The motor hood of a painting robot closes on a sloping rim, and the joint has to keep out spray and dust to IP54. Design what goes between.

Datum: the middle of the rim's rear edge, in the plane of the joint. The rim is 220 mm long and 176 mm wide. Its rear corners are rounded to 18 mm, its front ones to 10 mm. Inside, the hood's opening runs from 17 to 208 mm and 74 mm to each side, with 12 mm corners. A boss of the hood round each screw stands in past that line, by 6 mm at the screws at 125 mm. Six M6 screws pass through the joint, 42 mm either side at 9 mm, and 80 mm either side at 125 and 206 mm. The hood comes off for service and goes back on the same seal. Both faces are machined, and stand 1.2 mm apart when the screws are tight. There may be traces of gear grease inside, and there is water-borne paint outside. 300 a year.

Two flat, machined faces need only a flat gasket. It is cut from 1.5 mm NBR sheet, which stands the grease and springs back when the hood is taken off. Cutting from sheet needs no mould.

The outline stays 1 mm inside the rim all round, so that little rubber sticks out to collect paint. Some still does: squeezed from 1.5 to 1.2 mm, the 13 mm strip at the sides spreads by 1.6 mm each way, and a bead of about 0.6 mm stands out. It does the seal no harm, but has to be wiped when the arm is cleaned. The corners follow the rim at 18 and 9 mm. The opening follows the line of the hood's, so between the bosses the full width of the land seals.

The two screws at 125 mm lie only 6 mm from the opening's line. Each 6.6 mm hole therefore keeps at least 3 mm of rubber round it, and the rubber reaches 0.3 mm past that line there to allow it, under the hood's boss. The holes clear the M6 screws, so the gasket can be laid on the rim and lined up by them.

The model, in CadQuery:

```python
"""Hood gasket."""

import cadquery as cq

GASKET = 1.5
CLEARANCE = {3: 3.4, 4: 4.5, 5: 5.5, 6: 6.6, 8: 9, 10: 11, 12: 13.5, 16: 18}
LAND = 3

HOOD_HOLES = [(u, side * y) for u, y in ((9, 42), (125, 80), (206, 80)) for side in (1, -1)]

rim = (
    cq.Workplane("XY")
    .center(110, 0)
    .rect(218, 174)
    .extrude(GASKET)
    .edges("|Z and <X")
    .fillet(18)
    .edges("|Z and >X")
    .fillet(9)
)

# A gasket's opening, with a land left round each screw.
lands = (
    cq.Workplane("XY")
    .pushPoints(HOOD_HOLES)
    .circle(CLEARANCE[6] / 2 + LAND)
    .extrude(GASKET)
)
opening = (
    cq.Workplane("XY")
    .center(112.5, 0)
    .rect(191, 148)
    .extrude(GASKET)
    .edges("|Z")
    .fillet(12)
    .cut(lands)
)

screws = (
    cq.Workplane("XY")
    .pushPoints(HOOD_HOLES)
    .circle(CLEARANCE[6] / 2)
    .extrude(GASKET)
)

result = rim.cut(opening).cut(screws)
```
